- End cap of a robot's joint drive. It covers and holds the driver board, and is seen where the drive is bare.
- Datum: the drive's axis and the end face of its housing, 78 across; distances count outward.
- A flange, 75 across, stands out to 3.5 mm. The board, also 75 across and 1.6 thick, lies on its rim. Only the outer 7.5 mm of the board is free of components.
- The housing has three M3 threads on a 67 mm circle; flange and board have clearance holes in line with them.
- Two power plugs enter side by side from the edge, midway between two of the threads, in lanes 16 mm wide. Their sockets' mouths are 25 mm from the axis. The plugs must come out with the cap in place.
- At the hips two drives stand back to back, with 27 mm between their housings' end faces. At the knees a cover's opening, 79.6 mm across, surrounds the drive.
- Indoors; knocks from handling.
- 450 a year.

This is a round part needed 450 times a year and partly in view, so it is turned from 6061-T6 bar and anodised. Only the plug bay and the screw holes need milling.

A skirt of 75.4 mm bore slips over flange and board and centres the cap, with 0.2 mm all round. It stops 0.3 mm short of the housing, so that the cap bears on the board and not on the housing.

Inside, a ledge at 5.1 mm presses the board's bare rim against the flange. The board needs no screws of its own. Within the ledge a 60 mm recess leaves 5.9 mm for components under a 1.5 mm floor.

The three countersunk holes go through the thick ring outside the recess, where the heads find enough metal. The bay is 33 mm wide, for two 16 mm lanes. It is open to the back and to the edge, from 21 mm off the axis, so the plugs come out with the cap in place.

The part in build123d (millimetres):

```python
"""Joint cap. The housing's end face lies at z = -55.5, and outward is toward -z; the plugs enter from -x."""

import math
from build123d import *

CLEAR = {2: 2.4, 3: 3.4, 4: 4.5, 5: 5.5}
SUNK_HEAD = 2.24  # ISO 10642, in diameters
MODULE_D = 78
MODULE_L = 68
MODULE_PCD = 67
BUS_MOUTH_X = -25
PLUG_BAY_W = 33
PLUG_BAY_Z = -60
CAP = [(0, -66.5), (30, -66.5), (30, -60.6, 0.3), (37.7, -60.6), (37.7, -55.8, 0.3), (39, -55.8, 0.3), (39, -MODULE_L, 1.2), (0, -MODULE_L)]
X, Y, Z = Vector(1, 0, 0), Vector(0, 1, 0), Vector(0, 0, 1)
CUT = Mode.SUBTRACT
FLIP = Rot(180, 0, 0)


def bolt_circle(place, pcd, count=4, start=45):
    return [place * Rot(0, 0, start + 360 * k / count) * Pos(pcd / 2, 0, 0) for k in range(count)]


def outline(*corners):
    """A face inside a taut band that runs anticlockwise round circles (u, v, radius); a negative radius is an inside corner, none a sharp one."""
    circles = [(Vector(c[0], c[1]), c[2] if len(c) > 2 else 0) for c in corners]
    runs = []
    for (a, ra), (b, rb) in zip(circles, circles[1:] + circles[:1]):
        angle = math.atan2((b - a).Y, (b - a).X) - math.acos((ra - rb) / (b - a).length)
        out = Vector(math.cos(angle), math.sin(angle))
        runs.append((a + out * ra, b + out * rb, angle))
    edges = []
    for (centre, r), before, after in zip(circles, runs[-1:] + runs, runs):
        if (before[1] - after[0]).length > 1e-6:
            way = math.copysign(1, r)
            middle = before[2] + way * (way * (after[2] - before[2]) % math.tau) / 2
            edges.append(Edge.make_three_point_arc(before[1], centre + Vector(math.cos(middle), math.sin(middle)) * r, after[0]))
        edges.append(Edge.make_line(after[0], after[1]))
    return Face(Wire(edges))


def rounded(u0, u1, v0, v1, r):
    return outline((u0 + r, v0 + r, r), (u1 - r, v0 + r, r), (u1 - r, v1 - r, r), (u0 + r, v1 - r, r))


def prism(axis, low, high, face):
    """The face, drawn in (y, z), (x, z) or (x, y), extruded along the axis."""
    plane, way = {"x": (Plane.YZ.offset(low), X), "y": (Plane.XZ.offset(-low), Y), "z": (Plane.XY.offset(low), Z)}[axis]
    return Solid.extrude(plane * face, way * (high - low))


def pad(axis, low, high, face, mode=Mode.ADD):
    add(prism(axis, low, high, face), mode=mode)


def cylinder(place, d, low, high):
    return place * Solid.make_cylinder(d / 2, high - low, Plane.XY.offset(low))


def boss(d, low, high, places=(Location(),), mode=Mode.ADD):
    add([cylinder(p, d, low, high) for p in places], mode=mode)


def drilled(places, d, depth):
    boss(d, -depth, 0, places, CUT)


def countersunk(places, m, depth):
    r = math.ceil(SUNK_HEAD * m * 10) / 20
    drilled(places, CLEAR[m], depth)
    add([p * Solid.make_cone(m / 2, r, r - m / 2, Plane.XY.offset(m / 2 - r)) for p in places], mode=CUT)


def chamfered(corners):
    """The points of a turned outline, with its chamfers."""
    points = []
    for before, here, after in zip(corners[-1:] + corners, corners, corners[1:] + corners[:1]):
        for other in (before, after) if len(here) > 2 else (None,):
            share = here[2] / math.dist(here[:2], other[:2]) if other else 0
            points.append(tuple(here[i] + share * ((other or here)[i] - here[i]) for i in (0, 1)))
    return points


def lathe(corners, place=Location(), mode=Mode.ADD):
    add(place * Solid.revolve(Plane.XZ * outline(*chamfered(corners)), 360, Axis.Z), mode=mode)


def cap_screws(drive, z=-MODULE_L):
    return bolt_circle(drive * Pos(0, 0, z) * FLIP, MODULE_PCD, 3, 0)


with BuildPart() as part:
    lathe(CAP)
    countersunk(cap_screws(Location()), 3, 8)
    pad("z", -MODULE_L, PLUG_BAY_Z, rounded(-MODULE_D, BUS_MOUTH_X + 4, -PLUG_BAY_W / 2, PLUG_BAY_W / 2, 4.5), CUT)

result = part.part
```
